Background: a cabinet lock's handle turns a spindle through 90°, and this piece ends the turn at both ends. The same piece must serve doors hung left and right.

Datum: the spindle's axis, seen from behind.
- Sits on a 10 mm square, its corners rounded to 0.6 mm, on the spindle, between a 16 mm shoulder and the cam; 4 mm of length is free for it.
- Meets a fixed zinc lug below the axis, 15.6 mm wide and centred. The lug begins 11.8 mm from the axis and reaches at least 17 mm.
- Depending on the door's thickness, the lug overlaps the piece by 2.4 to 3.5 mm along the axis.
- The housing that it turns behind is 31 mm wide.
- Torque against the stop: 11 N m.
- Indoors; 20,000 a year.

A flat part with its stops in the outline can be blanked in one die, so I use 4 mm S355 steel, zinc plated. The square hole is 10.06 mm, a close fit, because play there would show at the handle.

A hub of 10.5 mm radius turns inside the lug's 11.8 mm. Beyond it a sector reaches out to 15.4 mm, just within the housing's width. Its two edges lie 7.8 mm off the axis, half the lug's width, and are set so that they meet the lug's two sides a quarter turn apart. Turned over, the washer gives the same quarter turn the other way.

The 0.6 mm radii between the hub and the edges set the hub's size. On a hub of 11.1 mm radius they would run 0.1 mm into the lug's sharp inner corners, and the washer would stop about half a degree early at both ends. At 10.5 mm they end 8.45 mm along the edge, short of the corners at 8.85 mm, and the edges meet the lug flat.

Contact is then centred about 10.5 mm from the axis, so 11 N m gives 1050 N. On the thinnest door that bears on some 3.3 × 2.4 mm, or 130 MPa, which the steel takes easily; the zinc lug is the softer side.

CAD program (CadQuery, mm):

```python
"""Stop washer."""

import math

import cadquery as cq

BRACKET_HOLE = 23.6
LUG_HALF = 7.8
SQUARE = 10
STOP_T = 4
STOP_R = 15.4

hub_r = BRACKET_HOLE / 2 - 1.3  # keeps the radii beside the hub off the lug's inner corners
hub_reach = math.sqrt(hub_r**2 - LUG_HALF**2)
stop_reach = math.sqrt(STOP_R**2 - LUG_HALF**2)
diagonal = math.sqrt(0.5)

square_hole = (
    cq.Workplane("XY")
    .rect(SQUARE + 2 * 0.03, SQUARE + 2 * 0.03)
    .extrude(STOP_T)
    .edges("|Z")
    .fillet(0.6)
)

result = (
    cq.Workplane("XY")
    .moveTo(-LUG_HALF, -stop_reach)  # the lug's two places, a quarter turn apart
    .lineTo(-LUG_HALF, -hub_reach)
    .threePointArc((hub_r * diagonal, -hub_r * diagonal), (hub_reach, LUG_HALF))
    .lineTo(stop_reach, LUG_HALF)
    .threePointArc((-STOP_R * diagonal, STOP_R * diagonal), (-LUG_HALF, -stop_reach))
    .close()
    .extrude(STOP_T)
    .edges("|Z")
    .fillet(0.6)
    .cut(square_hole)
)
```
